Two 6008 ball bearings (40 × 68 × 15) let the halves of a rover roll against each other. They share one 68 mm housing bore, with their middles 60 mm apart, and something must hold their outer rings at that distance.

- Outer rings lie between a shoulder of the housing and a wall bolted over its end
- Inner rings are held 45 mm apart by a separate sleeve, 46 outside, which turns with the shaft and is clamped with 7.5 kN
- None of that clamping force may pass through the balls
- Pull between the halves: up to 660 N along the axis
- Must slide in by hand after the first bearing
- Greased and sealed from sand; two a year

The length decides whether the bearings live. It is 60 − 15 = 45 mm, the same as the inner sleeve. If the two differed, the clamped inner rings would load the balls sideways, as the outer rings can't move either way. So both end faces must be parallel, and the length is matched to the sleeve's.

A plain turned tube in 6061 is enough. Its outside is 67.9 mm, which slides into the 68 bore. The bore of 64 leaves a wall of about 2 mm that touches only the outer rings, and stands 9 mm clear of the turning sleeve. The section is π/4 × (67.9² − 64²) = 404 mm², so 660 N gives under 2 MPa.

The part in CadQuery (millimetres):

```python
"""Bearing spacer."""

import cadquery as cq

BOX = 400
Y_OUT = -150
Y_IN = Y_OUT + BOX
PIVOT_Y = 370
REACH = PIVOT_Y - Y_IN
ROLL_BEARING = (40, 68, 15)
ROLL_SLEEVE = (40, 45, 17)
CUBE_BACK = 28
ROLL_FIRST = CUBE_BACK + ROLL_SLEEVE[2]
ROLL_SPAN = REACH - ROLL_FIRST - ROLL_BEARING[2]


def tube(bore, outside, length):
    return cq.Workplane("XY").circle(outside / 2).circle(bore / 2).extrude(length)


def make_bearing_spacer():
    return tube(ROLL_BEARING[1] - 4, ROLL_BEARING[1] - 0.1, ROLL_SPAN - ROLL_BEARING[2])


result = make_bearing_spacer()
```
